Inside each drone motor a wave spring preloads the bearings. It needs something to stand on that passes its force to the upper bearing's inner ring alone. Four motors an aircraft make 1,200 of these a year.

Measure up from the bearing's top face. The shaft is 4.995 mm and its collar, 7.6 mm across, starts at 2.6 mm. The spring measures 7.7 mm outside and 6 mm inside, and gives 15 N at a height of 1.7 mm. The inner ring is 6.9 mm across. Around it, from 7.1 mm, lies the standing shield, 0.3 mm below the face.

Everything but the shield and outer ring turns together, at up to 12,400 rpm. The part is slipped on by hand during assembly and must come off again.

The spring is wider than the ring it must press on, so a plain washer would run only 0.3 mm above the standing shield. I make a stepped washer. The lower step is 6.4 mm across and 0.3 mm high, and stays within the 6.9 mm inner ring. The flange above is 7.6 mm across, like the collar, and carries the spring. Its underside clears the shield by 0.6 mm.

The height follows from the gap: 2.6 - 1.7 = 0.9 mm, which sets the spring at its 15 N. The bore is 5.1 mm, a free fit on the shaft, so the spring's force is not lost in friction.

On the step's ring face, 15 N / 11.7 mm² is 1.3 MPa, so strength is no issue. Free-cutting brass turns cleanly at this size, and both diameters and the bore come from one chucking, which keeps the part concentric at speed.

The model, in CadQuery:

```python
"""Spring seat."""

import cadquery as cq

COLLAR_D = 7.6
SPRING_SEAT_T, SPRING_SEAT_STEP, SPRING_SEAT_BORE = 0.9, 0.3, 5.1
RETAINER_D = 6.4

result = (
    cq.Workplane("XY")
    .circle(RETAINER_D / 2)
    .extrude(SPRING_SEAT_STEP)
    .faces(">Z")
    .workplane()
    .circle(COLLAR_D / 2)
    .extrude(SPRING_SEAT_T - SPRING_SEAT_STEP)
    .faces(">Z")
    .workplane()
    .hole(SPRING_SEAT_BORE)
)
```
